This is the front of a gas rangetop, 4,000 a year, seen daily and wiped with kitchen cleaners. It must look dark metallic.

Datum: its front face is y = 0 (back positive), x = 0 at the middle, z = 0 at the platform.
- Side panels: outer faces at x = ±376.5. Flanges behind it at y = 1 take 4.2 mm tapping screws at x = ±364.5, z = 172. Their lower edges run forward from y = 1.3, z = 41.4 to y = -13.7, z = 23.4, then down to z = 12, and must be covered.
- Base: top at z = 10. Tapping screws come up at x = 0 and ±240, y = 14.
- Four 7.9 mm valve stems at x = ±158 and ±267, z = 87. Bezel screws (4.2 mm tapping) 21 mm to either side of each.
- Badge: 3.1 mm studs at x = ±35, z = 84.5.
- Bullnose: its lower lip, top at z = 153, ends at y = -1.2 and must be held down. Its deck, underside at z = 199, needs support at both ends, 375 N each.

The panel has to locate many things and carry little, so 1 mm type 430 stainless will do, blackened for the dark look. At 4,000 a year I laser cut it and bend it on a brake; no die would pay.

The bottom slopes out to y = -15, covers the side panels' edges, and returns as a foot on the base, where the three screws bite into 3.2 mm pilots. At the top, a flange 13 mm deep reaches forward over the bullnose's lip and laps it by almost 12 mm.

Beyond the flange's ends an ear stands up to z = 199 and carries the deck. Each ear is 23.5 mm wide, less its 4.8 mm screw hole: 375 / 18.7 = 20 MPa. Its free height above the screw is only 27 mm, so it does not buckle.

The stem holes are 14 mm, which leaves 3 mm all round for the scatter of the valves. The badge gets 3.4 mm holes.

The part in CadQuery (millimetres):

```python
"""Control panel."""

import math
import cadquery as cq

T = 1  # sheet; every inside bend radius is one thickness
WIDTH = 756
DECK = 200
FLOOR = 10
SIDE = WIDTH / 2 - 1.5  # the side panels pass inside the bullnose's ends
NOSE_Z = 152
LIP, LIP_Z, CREASE_Z = 15, 24, 42  # sloping lip of the control panel
HOOK, HOOK_X = 13, 351  # flange of the control panel that holds the bullnose down
CLEAR = 4.8
PILOT = 3.2
SMALL_CLEAR = 3.4
EDGE_X, EAR_Z, FRONT_Y = SIDE - 12, 172, 14
CROSS_XS = (-240, 0, 240)
LIP_SCREWS = [(x, FRONT_Y) for x in CROSS_XS]
KNOB_XS = (-267, -158, 158, 267)
KNOB_Z = 87
BEZEL_SCREW = 21
STEM_HOLE = 14
BADGE_Z = 84.5
BADGE_STUD = 35


def left(direction):
    """One thickness to the left of a unit direction."""
    return cq.Vector(-direction.y, direction.x) * T


def bent(points, x0, x1):
    """Folded sheet from x0 to x1: one face follows the points in y and z, and the metal lies to their left."""
    p = [cq.Vector(*q) for q in points]
    face = [p[0]]
    back = [p[0] + left((p[1] - p[0]).normalized())]
    for a, b, c in zip(p, p[1:], p[2:]):
        u, v = (b - a).normalized(), (c - b).normalized()
        radius = 2 * T if u.cross(v).z > 0 else T
        setback = radius * math.tan(u.getAngle(v) / 2)
        start, end = b - u * setback, b + v * setback
        face += [start, end]
        back += [start + left(u), end + left(v)]
    face.append(p[-1])
    back.append(p[-1] + left((p[-1] - p[-2]).normalized()))

    section = cq.Workplane("YZ", origin=(x0, 0, 0)).moveTo(back[0].x, back[0].y)
    for side in (face, back[::-1]):
        section = section.lineTo(side[0].x, side[0].y)
        for start, end in zip(side[1:-1:2], side[2:-1:2]):
            section = section.lineTo(start.x, start.y).tangentArcPoint((end.x, end.y), relative=False)
        section = section.lineTo(side[-1].x, side[-1].y)
    return section.close().extrude(x1 - x0)


lip = [(0, CREASE_Z), (-LIP, LIP_Z), (-LIP, FLOOR), (FRONT_Y + 10, FLOOR)]
panel = bent([(0, DECK - T), *lip], -SIDE, SIDE)

# leaves an ear at each end, inside the bullnose
panel = panel.cut(
    cq.Workplane("XY", origin=(0, 0, NOSE_Z - T)).box(2 * HOOK_X + 4, 4 * T, DECK, centered=(True, True, False))
)
panel = panel.union(bent([(-HOOK, NOSE_Z + T), (0, NOSE_Z + T), (0, NOSE_Z - 6)], -HOOK_X, HOOK_X))

bezels = [(x + s * BEZEL_SCREW, KNOB_Z) for x in KNOB_XS for s in (-1, 1)]
panel = (
    panel.copyWorkplane(cq.Workplane("XZ"))
    .pushPoints([(x, KNOB_Z) for x in KNOB_XS])
    .hole(STEM_HOLE)
    .pushPoints(bezels)
    .hole(PILOT)
    .pushPoints([(s * BADGE_STUD, BADGE_Z) for s in (-1, 1)])
    .hole(SMALL_CLEAR)
    .pushPoints([(-EDGE_X, EAR_Z), (EDGE_X, EAR_Z)])
    .hole(CLEAR)
)
panel = (
    panel.copyWorkplane(cq.Workplane("XY", origin=(0, 0, FLOOR + T)))
    .pushPoints(LIP_SCREWS)
    .hole(PILOT)
)

result = panel
```
